Two belt shafts cross a tray stacker, each in a flange bearing at either end. This part seats the bearing on the inside of the steel frame; one design must suit all four places.

Requirements, measured from the shaft's axis:
- Bearing: two M8 × 20 screws on a level line, 76.2 mm apart. The flange is 11 mm thick and 96 by 64 mm overall.
- The shaft ends 1.6 mm short of the bearing's seating face.
- Two places: the flat side of a level tube, 50.8 mm high and centred on the axis.
- Two places: the flat side of an upright tube, 50.8 mm wide, with its centre 48 mm behind the axis. It ends at axis height, under a flush tube that is nearly level up to 20 mm behind the axis and rises forward at 12° from there.
- Load up to 700 N, in any direction square to the shaft.
- The bearing must come off without reaching behind the frame.
- 120 a year.

The screws can only be reached from the bearing's side, so the part itself has to hold the threads. It is S235 plate, laser cut, tapped M8 in two places and welded to the tube.

Thickness follows from the screw: 20 mm less the 11 mm flange leaves 9 mm. A 10 mm plate takes all of that and keeps the tip off the tube behind. At 110 by 70 mm the plate backs the whole flange.

On the upright tube it laps the steel by 32 mm below the axis, and the sloping tube backs it above, by 18 mm at the front end. Held by the upright alone, only the 35 mm below the axis counts. The bearing's balls run 10 mm out from the seating face, so the load acts 15 mm from the plate's middle. A level 700 N then bends the plate sideways with 10.5 N·m / 583 mm³, 18 MPa, and in its own plane, at 17.5 mm, with 12.3 N·m / 2,042 mm³, 6 MPa. With 2 MPa of direct pull that is about 26 MPa, against a yield point of 235 MPa, so strength does not decide. The shaft stops short of the plate, so no centre hole is cut.

CAD program (CadQuery, mm):

```python
"""Bearing plate."""

import cadquery as cq

PLATE = 10
LARGE_BEARING = (25.4, 76.2, 62, 31)


def about(middle, size):
    return middle - size / 2, middle + size / 2


def bolts(bearing, upright=False):
    """The two bolts of a flange bearing, from its centre."""
    return [(0, e) if upright else (e, 0) for e in about(0, bearing[1])]


def make_bearing_plate():
    plate = cq.Workplane("XY").box(110, 70, PLATE).edges("|Z").fillet(5)
    holes = (
        cq.Workplane("XY")
        .pushPoints(bolts(LARGE_BEARING))
        .circle(8 / 2)
        .extrude(PLATE, both=True)
    )
    return plate.cut(holes)


result = make_bearing_plate()
```
